Behind an opening in a generator's front panel, this part houses regulator, terminals and control board. From the opening's centre (x right, z up, mm) the opening spans ±158 by ±96, less its lower left corner, which is cut off from (−158, −28) to (−43, −96). Moving machinery starts 65 behind the panel. Units up to 30 tall are screwed on at x 47 and 143, z 40; x 42 and 148, z −45; x ±22.5, z 60; x ±24, z 10; x −52 and 12, z −45; x −117 and −73, z −26. A board stands on a 100 × 70 grid about (−95, 35). M6 earth studs sit at (±20, −72). Cables enter from above through 28 mm grommets at x −30 and 148, with clips at x −117 and 53. The cover's M5 screw comes up from below at x 73, 15 behind the panel. It carries 240 V, in vibration. 1,500 a year.

This is an open tray, folded from 1.5 mm DC01 after laser cutting, with the front panel and its cover as the sixth side. At 350 × 194 mm it surrounds the opening, so every unit is reached from the front.

It reaches 55 mm behind the panel, 10 mm short of the moving parts. The tips of the unit screws take up part of that: through a unit's 2 mm ear and the floor, a 13 mm screw stands out 9.5 mm and leaves only 0.5 mm. Use 9.5 mm screws, which stand out 6 mm and leave 4 mm. Inside, 53.5 mm of depth leaves over 23 mm above the tallest unit for wires. The two long rims turn outward into 21 mm ears, which are spot-welded to the back of the panel, so no screw heads show outside.

The units are held by tapping screws in 3.7 mm pilot holes. The board gets four 4.2 mm holes for pressed standoffs, and the earth studs are pressed in as well. All cables enter through the top wall, in holes sized for the grommets. The finish is powder coat.

The model, in FreeCAD:

```python
"""Electrical box, lying on its back.

The origin is on the floor's inner face, behind the opening's centre. X is the
brief's x, Y is its z, and Z runs forward to the back of the panel at 53.5.
So front_at serves the lower wall and back_at the upper one.
ELECTRIC_AT is the opening's centre as measured in the whole generator.
"""

import math

import FreeCAD as App
import Part
from FreeCAD import Vector

T = 1.5
SEATED = 1.4
CLEAR = 5.5
PILOT = 3.7
CLEAT_HOLE = 18
ELECTRIC_AT, ELECTRIC_BOX = (717, 171), (350, 194, 55, 21)
BOARD_HOLES = (100, 70)
BOARD_AT = (-95, 35)
# Places on the floor of the box, with the length of each unit
UNITS = {"Regulator": ((95, 40), 80), "Terminal block": ((95, -45), 90),
         "Rectifier": ((0, 60), 29), "Field breaker": ((0, 10), 32),
         "Resistor": ((-20, -45), 48), "Charge resistor": ((-95, -26), 28)}
EAR = 8
# Places on the long walls are (x, z)
COVER_SCREW = (790 - ELECTRIC_AT[0], ELECTRIC_BOX[2] + SEATED - CLEAT_HOLE)
UNIT_SCREWS = [(x + side * (size / 2 + EAR), y) for (x, y), size in UNITS.values() for side in (-1, 1)]
STANDOFFS = [(BOARD_AT[0] + i * BOARD_HOLES[0] / 2, BOARD_AT[1] + j * BOARD_HOLES[1] / 2)
             for i in (-1, 1) for j in (-1, 1)]
EARTH_STUDS = [(x, -72) for x in (-20, 20)]
CLIP_SCREWS = [(x - ELECTRIC_AT[0], ELECTRIC_BOX[2] - 11) for x in (600, 770)]
OUTLET_BUSH_AT = [(x, 26) for x in (-30, 148)]
BUSH_D = 28


def drill(body, at, places, d, depth=5):
    """Holes for these fasteners, down from the plane at."""
    holes = []
    for x, y in places:
        hole = Part.makeCylinder(d / 2, depth)
        hole.Placement = at.multiply(App.Placement(Vector(x, y, -depth), App.Rotation()))
        holes.append(hole)
    return body.cut(holes)


def section(corners):
    """A face from (corner, radius) pairs, with square corners rounded to their radius."""
    edges = []
    last = corners[-1][0]  # the last corner is always sharp
    for i, (corner, radius) in enumerate(corners):
        following = corners[(i + 1) % len(corners)][0]
        before = (corners[i - 1][0] - corner).normalize() * radius
        after = (following - corner).normalize() * radius
        edges.append(Part.LineSegment(last, corner + before).toShape())
        if radius:
            middle = corner + (before + after) * (1 - math.sqrt(0.5))
            edges.append(Part.Arc(corner + before, middle, corner + after).toShape())
        last = corner + after
    return Part.Face(Part.Wire(edges))


def tray(length, width, depth, ear):
    """An open box with ears along two rims."""
    back = 2 * T  # outside radius of the bends
    gap = back + 0.5  # corner relief at each end of a wall
    x, y = length / 2, width / 2
    rim = depth - T

    floor = Part.makeBox(length - 2 * back, width - 2 * back, T, Vector(back - x, back - y, -T))

    # Long wall with its ear turned outward
    end = gap - x
    long = section([
        (Vector(end, 0, -T), 0),
        (Vector(end, y, -T), back),
        (Vector(end, y, rim - T), T),
        (Vector(end, y + ear, rim - T), 0),
        (Vector(end, y + ear, rim), 0),
        (Vector(end, y - T, rim), back),
        (Vector(end, y - T, 0), T),
        (Vector(end, 0, 0), 0),
    ]).extrude(Vector(2 * (x - gap), 0, 0))

    # Short wall, a little lower
    end = gap - y
    short = section([
        (Vector(0, end, -T), 0),
        (Vector(x, end, -T), back),
        (Vector(x, end, rim - 0.5), 0),
        (Vector(x - T, end, rim - 0.5), 0),
        (Vector(x - T, end, 0), T),
        (Vector(0, end, 0), 0),
    ]).extrude(Vector(0, 2 * (y - gap), 0))

    return floor.multiFuse([
        long,
        long.mirror(Vector(0, 0, 0), Vector(0, 1, 0)),
        short,
        short.mirror(Vector(0, 0, 0), Vector(1, 0, 0)),
    ]).removeSplitter()


upright = App.Rotation(Vector(1, 0, 0), 90)
floor_at = App.Placement(Vector(0, 0, 1), App.Rotation())
front_at = App.Placement(Vector(0, -ELECTRIC_BOX[1] / 2 - 1, 0), upright)
back_at = App.Placement(Vector(0, ELECTRIC_BOX[1] / 2 - 4, 0), upright)

p = tray(*ELECTRIC_BOX)
p = drill(p, front_at, [COVER_SCREW], CLEAR)
p = drill(p, floor_at, EARTH_STUDS, 6)
p = drill(p, floor_at, UNIT_SCREWS, PILOT)
p = drill(p, back_at, CLIP_SCREWS, PILOT)
p = drill(p, floor_at, STANDOFFS, 4.2)
p = drill(p, back_at, OUTLET_BUSH_AT, BUSH_D)

result = p
Part.show(result)
```
